Two sprung latches hold a gripper's hollow spigot, 12 to 18.5 mm in radius, up in a robot's hand-operated changer. Each slides on an axis that rises 10° outward from the changer's centre line; distances run along it from there. The spigot's wall has a T slot: a level roof 3 mm above the axis's start, 13 mm wide and 4.5 mm high below it, with a 6.6 mm neck above. The changer guides the latch in a 6 mm bore from 18.8 to 23 mm. A vertical 2.5 mm pin crosses at 20.7 mm, 3.3 mm to the right as seen from the centre line. A push button with a 4 mm hole sits from 31.5 to 36.5 mm, and a spring urges it outward. Pushed in 3.5 mm, the latch must clear the spigot. The roof loads it with up to 660 N. Yearly need: 6,000.

As the spring pulls the latch outward, its head climbs the 10° axis and lifts the slot's roof, so play is taken up. Friction at head and guide then holds it against the load.

The head is 12 mm across up to 13.4 mm, then tapers to the stem; pushed in, all of the head lies within the spigot's inner radius of 12 mm. Its top is cut level on both sides of a 6.2 mm rib, which runs in the slot's neck. The two faces give about 14 mm², or 47 MPa at 660 N. The underside is cut flat to fit the slot's height.

The 5.96 mm stem sees about 210 MPa at the mouth of the guide. A notch along its side takes the pin, which keeps the head level and limits the travel when the gripper is off. A 4.02 mm tip is a press fit for the button.

Stainless 420 is turned, milled, hardened to 48 HRC and ground where it slides or bears.

The model, in OpenSCAD:

```openscad
/* Changer latch. Its sloping axis is z, which starts at the changer's centre line and runs outward; x is its upper side.
LATCH_LEVEL, where the axis starts, and SLOT_ROOF are heights from the robot's tool face. */

$fn = 96;

// the tip is this much thicker than the button's hole, and the notch's floor stays this far from the pin
PIN_GRIP = 0.02;
PIN_PLAY = 0.05;
LATCH_LEVEL = -13;
LATCH_RISE = 10;
LATCH_TRAVEL = 3.5;
LATCH_SPARE = 1.5;
LATCH_HEAD = 12;
LATCH_RIB = 6.2;
LATCH_STEM = 6;
LATCH_TIP = 4;

// along a latch, from the changer's axis
LATCH_Z_BACK = 10.7;
LATCH_Z_EDGE = 13.4;
LATCH_Z_NOSE = 14.8;
LATCH_Z_PIN = 20.7;
LATCH_Z_BUTTON = 31.5;
LATCH_Z_TOP = 36.5;

// it lies in a notch of the stem, keeps the head level, and stops the latch when the gripper is off
LATCH_PIN = [2.5, 10];
LATCH_PIN_SIDE = 3.3;
SLOT_ROOF = -10;

module latch_outside() {
    head = LATCH_HEAD / 2;
    stem = LATCH_STEM / 2 - 0.02;
    tip = (LATCH_TIP + PIN_GRIP) / 2;

    rotate_extrude()
        polygon([
            [0, LATCH_Z_BACK],
            [head, LATCH_Z_BACK],
            [head, LATCH_Z_EDGE],
            [stem, LATCH_Z_NOSE],
            [stem, LATCH_Z_BUTTON],
            [tip, LATCH_Z_BUTTON],
            [tip, LATCH_Z_TOP - 0.3],
            [tip - 0.3, LATCH_Z_TOP],
            [0, LATCH_Z_TOP]
        ]);
}

// The notch for the pin, from its floor outward and between its two ends.
module latch_notch() {
    reach = LATCH_PIN[0] / 2 + 0.15;
    floor_y = LATCH_PIN_SIDE - LATCH_PIN[0] / 2 - PIN_PLAY;
    first = LATCH_Z_PIN - reach - LATCH_SPARE;
    last = LATCH_Z_PIN + reach + LATCH_TRAVEL + 0.4;

    translate([-LATCH_STEM / 2, floor_y, first])
        cube([LATCH_STEM, LATCH_STEM, last - first]);
}

difference() {
    latch_outside();

    // the flat underside of the head
    translate([-LATCH_RIB / 2 - LATCH_HEAD, -LATCH_HEAD, 0])
        cube([LATCH_HEAD, 2 * LATCH_HEAD, LATCH_Z_PIN]);

    // the two bearing faces
    for (side = [1, -1])
        rotate([0, -LATCH_RISE, 0])
            translate([SLOT_ROOF - LATCH_LEVEL, side * (LATCH_RIB + LATCH_HEAD) / 2 - LATCH_HEAD / 2, 0])
                cube([LATCH_HEAD, LATCH_HEAD, LATCH_Z_PIN]);

    latch_notch();
}
```
